Design the large gear of a right-angle drive, 4 to 1, for a toy drone's rotor. It turns at 7,200 rpm in hover and 8,800 rpm at full throttle, and passes at most 3.6 mN m.

Datum: rotor axis at the arm's top face, z up. The acetal pinion has 11 teeth of module 0.3, a pressure angle of 20 degrees and a profile shift of +0.3. Its axis is level, crosses the rotor axis at z -5.6, and its teeth span 5 to 8.5 mm from the rotor axis.

The gear sits on a 1.47 mm steel shaft, knurled at the seat to 1.57 mm, between two bushes whose faces are at z -7.7 and -2.0. It must carry the rotor's lift of 0.4 N into the upper bush and never bind between the two. A fixed flange above ends at z -2.2, and the pod's inner radius is 8 mm. It gets one dab of grease for life. Quantity: 800,000 a year.

Four to one on 11 teeth means 44. Nylon is tough and runs well on acetal, and the load is small: 3.6 mN m at 6.9 mm is 0.5 N at the teeth. At this quantity the teeth are moulded.

The ring of teeth is only 1.2 mm wide because the geometry allows no more. Inside a radius of 6.2 mm the pinion would roll below its base circle of 1.55 mm, as 6.2/4 = 1.55. At 7.5 mm the tops of the teeth have narrowed to 0.1 mm. So the teeth run from 6.3 to 7.5 mm, each section shaped as the rack that rolls on the pinion there.

The hub is 5.58 mm long and pressed on the knurl. It has 0.05 mm of float above and 0.07 below. Lift holds it against the upper bush, which sets the mesh, and the play below takes up scatter and the nylon's swelling.

That play must be short, because the teeth wedge on the pinion once the gear sinks 0.19 mm from the upper bush: 0.05 of float, 0.1 of gap in the mesh and 0.04 that the backlash allows. With 0.25 mm below, the gear could sink 0.3 mm, and a push down on the rotor, as when its hub is pressed on the shaft, would land on the teeth and not on the lower bush. With 0.07 mm the hub's foot is at z -7.63 and meets the bush first. That leaves 0.12 mm of play in all. Swelling of some 0.7% takes 0.04 mm of it, and with more than 0.19 mm the teeth would again wedge first. So the scatter of the hub and the bushes must stay within 0.07 mm either way.

The pod's floor backs the shaft's foot while the rotor's hub is pressed on, so it has to follow. The pod base's designer is asked to raise it by 0.18 mm, from 0.25 mm below the foot to 0.07.

The web is 0.85 mm thick, with six 2.4 mm holes.

CAD program (CadQuery, mm):

```python
"""Crown wheel."""

import math
import cadquery as cq

MOTOR_Z = -5.6
MODULE, PINION_TEETH, CROWN_TEETH, PRESSURE_ANGLE, SHIFT, BACKLASH = 0.3, 11, 44, 20, 0.3, 0.06
MESH_GAP = 0.1
CROWN_R, CROWN_TIP = (6.3, 6.9, 7.5), (2.35, 2.35, 2.15)  # sections of a tooth, and their heights in modules
SHAFT_D = 1.47
KNURL_PRESS = 0.02
BUSH_L = 2
BUSH_Z = (-9.7, -2)
WHEEL_FLOAT = (0.07, 0.05)  # under the wheel's hub, and over it; lift holds it against the upper bush, which sets the mesh; the teeth wedge if it sinks 0.19 from there


def lean(height, draft):
    return height * math.tan(math.radians(draft))


def mirrored(points):
    """A left half outline with its right half."""
    return [*points, *[(-x, y) for x, y in reversed(points) if x]]


PITCH_R = MODULE * PINION_TEETH / 2
BASE_R = PITCH_R * math.cos(math.radians(PRESSURE_ANGLE))
CROWN_ROOT = MOTOR_Z + PITCH_R + MODULE * (SHIFT + 1.25) + MESH_GAP
CROWN_BACK = CROWN_ROOT + 0.85


def half_tooth(r):
    """Half the angle that a pinion tooth takes at radius r."""
    involute = lambda a: math.tan(a) - a
    thick = MODULE * (math.pi / 2 + 2 * lean(SHIFT, PRESSURE_ANGLE))
    return math.degrees(thick / (2 * PITCH_R) + involute(math.radians(PRESSURE_ANGLE)) - involute(math.acos(min(BASE_R / r, 1))))


def crown_tooth():
    """At each radius the tooth is the rack that rolls on the pinion there."""
    sections = []
    for r, high in zip(CROWN_R, CROWN_TIP):
        rolling = r * PINION_TEETH / CROWN_TEETH
        slope = math.tan(math.acos(BASE_R / rolling))
        half = math.pi * r / CROWN_TEETH - rolling * math.radians(half_tooth(rolling)) - BACKLASH / 2
        tip, root = ((half + (z - MESH_GAP - MOTOR_Z - rolling) * slope, z) for z in (CROWN_ROOT - high * MODULE, CROWN_ROOT + 0.05))
        outline = mirrored([tip, (min(root[0], math.pi * r / CROWN_TEETH - 0.04), root[1])])
        sections.append(cq.Wire.makePolygon([cq.Vector(r, y, z) for y, z in outline], close=True))
    return cq.Solid.makeLoft(sections, True)


def crown_holes():
    return (
        cq.Workplane("XY", origin=(0, 0, CROWN_ROOT - 1))
        .polarArray(4.1, 30, 360, 6)
        .circle(2.4 / 2)
        .extrude(CROWN_BACK - CROWN_ROOT + 2)
    )


foot, top = BUSH_Z[0] + BUSH_L + WHEEL_FLOAT[0], BUSH_Z[1] - WHEEL_FLOAT[1]
bore = (SHAFT_D - KNURL_PRESS) / 2
lead_in = 0.2

tooth = crown_tooth()
teeth = (
    cq.Workplane("XY")
    .polarArray(0, 180 / CROWN_TEETH, 360, CROWN_TEETH)
    .eachpoint(lambda loc: tooth.moved(loc))
)

wheel = (
    cq.Workplane("XZ")
    .polyline([
        (bore + lead_in, foot),
        (1.55, foot),
        (1.65, CROWN_ROOT),
        (CROWN_R[-1] + 0.05, CROWN_ROOT),
        (CROWN_R[-1] + 0.05, CROWN_BACK),
        (1.4, CROWN_BACK),
        (1.4, top),
        (bore, top),
        (bore, foot + lead_in / math.tan(math.radians(40))),
    ])
    .close()
    .revolve(360, (0, 0), (0, 1))
    .cut(crown_holes())
    .union(teeth)
)

result = wheel
```
